A small chain sprocket sits on a gearbox shaft that is too weak for the chain's pull, and this piece supports its free end from the 6 mm aluminium wall that carries the gearbox. Heights are from the wall's outer face, on the shaft's axis. It holds a 37 mm bearing, 7 mm wide, from 19 to 26 mm, which needs some tenths of end float because wall and shaft scatter. Chain and pins run from 4 to 17.75 mm high, up to 24 mm from the axis, and leave toward the wheel axle, each run at 13° to the line between the shafts; as the chain wears, a tensioner pushes one run outward, to 28° at the end of its travel; four screw heads on the wall reach 25 mm from the axis. A chain guard leaves 41.5 mm of radius and 31.5 mm of height. At peak the bearing is pulled toward the wheel axle with 580 N, and it must stay true to the gearbox. An outdoor robot uses four, so 160 a year.

The shape is a cup turned upside down over the sprocket, with the half toward the wheel axle cut away so that the chain can leave. Its 56 mm bore clears the screw heads and a new chain by at least 3 mm. With a worn chain and the tensioner at the end of its travel, a half wall cut only as far as the shaft's axis has its edge 28 mm × cos 28° − 24 mm = 0.7 mm from the chain, and a slack run can rub there. So half wall and foot are cut back 4 mm beyond the axis, which leaves 27.7 mm × cos 28° + 4 mm × sin 28° − 24 mm = 2.3 mm. The roof starts at 19 mm, 1.25 mm above the chain's pins.

The remaining half wall is only 2 mm thick, but a half tube is stiff. Above the foot, 580 N × 16.5 mm = 9.6 Nm on a section of 9,800 mm⁴ gives 16 MPa, so 6061-T6 is ample.

The bearing's seat is 7.6 mm deep, which gives 0.6 mm of float, and a 2 mm cap closes it. The total height of 29.6 mm stays under the guard.

The foot is 80 mm across and 6 mm thick. It has three holes for M4 screws and two reamed 4.03 mm holes for dowels, which set the position. Foot and seat are turned in one chucking and the mill works from that seat, so the bearing stays square to the wall.

CAD program (OpenSCAD, mm):

```openscad
// Pinion bracket. Its bearing takes two thirds of the chain's pull off the gearbox. The chain leaves by the open half.

$fn = 180;
eps = 0.01;

WALL_IN = 110;
WALL_T = 6;
WALL_OUT = WALL_IN + WALL_T;
PINION_BEARING_X = 135;
PINION_BEARING = [25, 37, 7];
BRACKET_BORE = 56;
BRACKET_D = 60;
BRACKET_FOOT_D = 80;
BRACKET_FOOT_T = 6;
BRACKET_PCD = 70;
BRACKET_FLOAT = 0.6;
BRACKET_CUT = 4;  // beyond the shaft's axis, clear of a worn chain
BRACKET_SCREW_ANGLES = [-72, 0, 72];
DOWEL_ANGLES = [-40, 40];
DOWEL_D = 4;
DOWEL_PLAY = 0.03;
CLEAR = 4.5;  // M4
LEAD_IN = 0.5;

BRACKET_GAP = PINION_BEARING_X - WALL_OUT;
BRACKET_SEAT = BRACKET_GAP + PINION_BEARING[2] + BRACKET_FLOAT;
BRACKET_H = BRACKET_SEAT + 3;

function radial(corner) = [corner[0] / 2, corner[1]];

// A turned section's corners [diameter, z, chamfer] as plain points [radius, z].
function chamfered(section) = [
    for (k = [0 : len(section) - 1])
        let (n = len(section), p = radial(section[k]))
        each len(section[k]) < 3
            ? [p]
            : [for (j = [k + n - 1, k + 1])
                let (way = radial(section[j % n]) - p)
                p + way / norm(way) * section[k][2]]
];

module turned(section) {
    rotate_extrude()
        polygon(chamfered(section));
}

// A cup over the motor sprocket; z = 0 bears on the wall.
module pinion_bracket_body() {
    seat = PINION_BEARING[1];
    turned([
        [BRACKET_BORE, 0, LEAD_IN],
        [BRACKET_FOOT_D, 0, LEAD_IN],
        [BRACKET_FOOT_D, BRACKET_FOOT_T, LEAD_IN],
        [BRACKET_D, BRACKET_FOOT_T],
        [BRACKET_D, BRACKET_GAP + 5, 1],
        [seat + 8, BRACKET_GAP + 5],
        [seat + 8, BRACKET_H, 1],
        [0, BRACKET_H],
        [0, BRACKET_SEAT + 1],
        [seat - 3, BRACKET_SEAT + 1],
        [seat - 3, BRACKET_SEAT],
        [seat, BRACKET_SEAT],
        [seat, BRACKET_GAP, LEAD_IN],
        [BRACKET_BORE, BRACKET_GAP]
    ]);
}

module foot_holes(angles, d) {
    for (angle = angles)
        rotate([0, 0, angle])
            translate([BRACKET_PCD / 2, 0, -eps])
                cylinder(d = d, h = BRACKET_FOOT_T + 2 * eps);
}

difference() {
    pinion_bracket_body();
    translate([BRACKET_CUT - BRACKET_FOOT_D, -BRACKET_FOOT_D, -eps])
        cube([BRACKET_FOOT_D, 2 * BRACKET_FOOT_D, BRACKET_GAP + eps]);
    foot_holes(BRACKET_SCREW_ANGLES, CLEAR);
    foot_holes(DOWEL_ANGLES, DOWEL_D + DOWEL_PLAY);
}
```
